A drone's wing panel plugs onto its boom. This piece sits inside the panel's root and passes the loads from the panel's spar to the boom's fittings. Datum: leading edge of the root face; mm aft / up, and outboard.

From the boom:
- a 16 mm carbon joiner tube at 84 / 7, reaching 154 out, with a foam buffer on its end that needs 4 more;
- an 8 mm stud at 51 / 6, 14 long, locked by a 5 mm upright pin 6.8 out, whose head seats 18.6 up and whose barbs catch 19.3 below it;
- a 5 mm dowel at 160 / 8, 14 long, which only sets the incidence.

In the panel:
- a 12 mm carbon spar at 114 / 4. The plastic skins grow far more than it does between -10 and +40 °C;
- 0.8 mm skins round a section of 236 chord, 11.5% thick with 2.5% camber, tapering outboard to 164 chord at 579.5 out, where the leading edge lies 30 aft. The upper skin has an 8.4 mm hole round the lock pin's place;
- a 6 mm plastic tube behind the leading edge, from 4.2 / 0.1 at 3.2 out to 34 / 0.3 at 565 out;
- a 4 mm air hose at 99 / 7.

Load: 90 N of lift, 272 out. 70 a year, as light as possible.

The lift makes 90 x 0.272 = 24 N m at the root. The joiner answers with about 160 N at its outer end and 70 N at the root, so I put a rib at each end of it and one between. They are 3, 2.5 and 4 mm thick, strung on one long sleeve. Printing in PA12 makes ribs, sleeves and sockets in one piece.

The joiner's bore is 16.3 mm, so it slides by hand, and is closed at 158 mm for the buffer to press on. The dowel's hole is 5.3 mm high but 5.9 mm along the chord: it holds the angle and leaves the fore-and-aft position to the joiner.

The spar is bonded in a blind socket at the root only. In the outer two ribs it slides, so that the skins can grow.

The stud has its own sleeve, crossed by an upright post with a 5.2 mm bore for the lock pin. The pin is thus held above and below the stud. Windows in all three ribs save weight, and the outer two have holes for the hose and notches for the tube at the leading edge.

The part in CadQuery (millimetres):

```python
"""Root box port. Origin at the leading edge of the root face; x forward, so that aft is minus, y outboard, z up."""

import math
import cadquery as cq

UPPER, LOWER = 1, -1
SKIN = 0.8                     # wall of wing and stabiliser skins
BOND = 0.18                    # glue line between a skin and what lies inside it
GLUE = 0.1                     # glue line between printed or cut pieces
PUSH = 0.2                     # play of a bore that is bonded or pushed on once
SLIDE = 0.3                    # play of the joints that are made in the field
LEAD_IN = 0.6
SLEEVE = 1.5                   # printed wall round a pin or socket
LINING = 1.1                   # printed wall that only backs a skin or a carbon tube
SPAN = 1620
BOOM_Y = 220
ROOT_FACE = 10.5               # from a boom's middle to its flat wing faces
ROOT_Y = BOOM_Y + ROOT_FACE
PANEL = SPAN / 2 - ROOT_Y
ROOT_CHORD, TIP_CHORD, SWEEP = 236, 164, 30
WING_FOIL = (0.115, 0.025)     # thickness and camber, as parts of the chord
TRAIL = 0.6                    # half of a trailing edge's thickness
TIP_CAP = 6
TIP_SPIGOT = 8
ROOT_WINDOWS = [(0.06, 0.12), (0.555, 0.62), (0.73, 0.78)], 4
BOX_WINDOWS = [(0.08, 0.24), (0.585, 0.71)], 5
ROOT_RIBS = ((0, 3), (76, 2.5), (153, 4))   # place and thickness
JOINER = (-84, 7)
JOINER_D = 16
JOINER_REACH = 154
BUFFER_FITTED = 4
SPAR = (-114, 4)
SPAR_D = 12
SPAR_SOCKET = 16
NOSE_TUBE_D = 6
NOSE_TUBE_ENDS = ((-4.2, 0.1), (-34, 0.3))
DOWEL = (-160, 8)
DOWEL_D = 5
STUD = (-51, 6)
STUD_D = 8
STUD_OUT = 14
LOCK_Y = 6.8
LOCK_SEAT = 18.6
LOCK_POST_D = 8
LOCK_D = 5
LOCK_FOOT = -0.5
HOSE_HOLE = 5
HOSE_WAY = (-99, 7)


def steps(start, end, count):
    return [start + (end - start) * k / count for k in range(count + 1)]


def across(y, place=(0, 0)):
    """The workplane across the span at y, centred on place (x, z); it looks to starboard."""
    return cq.Workplane("XZ", origin=(place[0], y, place[1]))


def pear(plane, big, big_r, small, small_r):
    """An outline round two circles."""
    lean = math.atan2(big[1] - small[1], big[0] - small[0])
    open_by = math.acos((small_r - big_r) / math.dist(big, small))
    a, b = ([(x + r * math.cos(lean + t), z + r * math.sin(lean + t)) for t in turns]
            for (x, z), r, turns in ((big, big_r, (-open_by, 0, open_by)), (small, small_r, (open_by, math.pi, -open_by))))
    return plane.moveTo(*a[0]).threePointArc(a[1], a[2]).lineTo(*b[0]).threePointArc(b[1], b[2]).close()


def rod(place, d, y0, y1):
    """A round bar along the span at place (x, z)."""
    return across(y0, place).circle(d / 2).extrude(y0 - y1)


def bore(place, d, mouth, end):
    """A hole along the span, with a lead-in at its mouth."""
    inward = math.copysign(LEAD_IN, end - mouth)
    return (
        cq.Workplane("XY", origin=(place[0], 0, place[1]))
        .polyline([(0, mouth), (d / 2 + LEAD_IN, mouth), (d / 2, mouth + inward), (d / 2, end), (0, end)])
        .close()
        .revolve(360, (0, 0, 0), (0, 1, 0))
    )


def slotted(place, d, mouth, end):
    """A bore that is a little longer along the chord, for a dowel that only sets the incidence."""
    x, z = place
    inward = math.copysign(LEAD_IN, end - mouth)
    rings = []
    for y, r in ((mouth, d / 2 + LEAD_IN), (mouth + inward, d / 2), (end, d / 2)):
        corners = [(r + SLIDE, r), (-r - SLIDE, r), (-r - SLIDE, -r), (r + SLIDE, -r)]
        ring = cq.Wire.makePolygon([cq.Vector(x + u, y, z + v) for u, v in corners], close=True)
        rings.append(ring.fillet2D(r - GLUE, ring.Vertices()))
    return cq.Workplane(obj=cq.Solid.makeLoft(rings, True))


def post(x, y, d, z0, z1):
    return cq.Workplane("XY", origin=(x, y, z0)).circle(d / 2).extrude(z1 - z0)


def foil_point(foil, u, face, inset=0.0):
    """(x, z) on the upper or lower face of a four-digit section at the part u of its chord, inset along the normal."""
    lead, chord, thick, camber = foil

    def on(v):
        half = 5 * thick * (0.2969 * v ** 0.5 - 0.126 * v - 0.3516 * v ** 2 + 0.2843 * v ** 3 - 0.1036 * v ** 4)
        mean = camber * (1 - ((v - 0.4) / (0.4 if v < 0.4 else 0.6)) ** 2)
        return lead - v * chord, chord * (mean + face * half) + face * TRAIL * v

    (x, z), (x1, z1) = on(u), on(u + 1e-9)
    run = math.hypot(x1 - x, z1 - z)
    return x - inset * face * (z1 - z) / run, z + inset * face * (x1 - x) / run


def foil_face(foil, y, face, inset=0.0, end=1.0):
    return [cq.Vector(x, y, z) for x, z in (foil_point(foil, end * (1 - math.cos(t)), face, inset) for t in steps(0, math.pi / 2, 14))]


def last_u(holds):
    """The last part of the chord at which a condition holds."""
    u, step = 0.5, 0.25
    for _ in range(16):
        u, step = u + step * holds(u + step), step / 2
    return u


def foil_wire(foil, y, inset=0.0, tail=1.2):
    """The whole section; an inset one ends where it is as thin as tail."""
    end = last_u(lambda u: foil_point(foil, u, UPPER, inset)[1] - foil_point(foil, u, LOWER, inset)[1] > tail) if inset else 1.0
    points = foil_face(foil, y, UPPER, inset, end)[::-1] + foil_face(foil, y, LOWER, inset, end)[1:]
    skin = cq.Edge.makeSpline(points, parameters=[float(k) for k in range(len(points))])
    return cq.Wire.assembleEdges([skin, cq.Edge.makeLine(points[-1], points[0])])


def panel_foil(y):
    return (-SWEEP * y / PANEL, ROOT_CHORD + (TIP_CHORD - ROOT_CHORD) * y / PANEL, *WING_FOIL)


def foil_loft(foil_at, y0, y1, inset=0.0, tail=1.2):
    return cq.Workplane(obj=cq.Solid.makeLoft([foil_wire(foil_at(y), y, inset, tail) for y in (y0, y1)], True))


def windows(foil, spans, rim):
    """The end circles of lightening slots in a rib, each between two parts of the chord."""
    def end(u):
        (x, top), (_, bottom) = foil_point(foil, u, UPPER), foil_point(foil, u, LOWER)
        return (x, (top + bottom) / 2), (top - bottom) / 2 - rim

    return [(*end(a), *end(b)) for a, b in spans]


def nose_notch(place, y, thick):
    """What the nose tube at this place takes off a rib: a shallow cradle with blunt horns."""
    r = NOSE_TUBE_D / 2 + BOND
    cradle = across(y, place).circle(r).extrude(-thick)
    return cradle.union(across(y, place).moveTo(1.5 * r, 0).rect(4 * r, 4 * r).extrude(-thick))


NOSE_TUBE_YS = (sum(ROOT_RIBS[0]) + BOND, PANEL - TIP_CAP - TIP_SPIGOT - BOND)


def nose_tube_at(y):
    t = (y - NOSE_TUBE_YS[0]) / (NOSE_TUBE_YS[1] - NOSE_TUBE_YS[0])
    return tuple(a + (b - a) * t for a, b in zip(*NOSE_TUBE_ENDS))


def make_root_box():
    # Three ribs on the joiner's sleeve, with the seats of stud, lock pin and dowel
    length = sum(ROOT_RIBS[-1])
    box = rod(JOINER, JOINER_D + 2 * LINING, 0, JOINER_REACH + BUFFER_FITTED + SLEEVE)
    for y, thick in ROOT_RIBS:
        rib = foil_loft(panel_foil, y, y + thick, SKIN + BOND, 2)
        for window in windows(panel_foil(y), *(BOX_WINDOWS if y else ROOT_WINDOWS)):
            rib = rib.cut(pear(across(y), *window).extrude(-thick))
        if y:
            rib = rib.cut(nose_notch(nose_tube_at(y + thick / 2), y, thick))
        box = box.union(rib)
    box = (
        box
        .union(rod(STUD, STUD_D + 4, 0, STUD_OUT + 2))
        .union(rod(DOWEL, DOWEL_D + 2 * SLEEVE, 0, STUD_OUT + 2))
        .union(rod(SPAR, SPAR_D + 2 * LINING, 0, SPAR_SOCKET))
        .union(post(STUD[0], LOCK_Y, LOCK_POST_D, LOCK_FOOT, LOCK_SEAT))
    )
    return (
        box
        .cut(bore(JOINER, JOINER_D + SLIDE, 0, JOINER_REACH + BUFFER_FITTED))
        .cut(bore(STUD, STUD_D + 2 * SLIDE, 0, length / 4))
        .cut(slotted(DOWEL, DOWEL_D + SLIDE, 0, length / 4))
        .cut(bore(SPAR, SPAR_D + PUSH, SPAR_SOCKET, SLEEVE))
        .cut(bore(SPAR, SPAR_D + SLIDE, length, length / 4))
        .cut(rod(HOSE_WAY, HOSE_HOLE, ROOT_RIBS[1][0], length))
        .cut(post(STUD[0], LOCK_Y, LOCK_D + PUSH, LOCK_FOOT - 1, LOCK_SEAT))
    )


result = make_root_box()
```
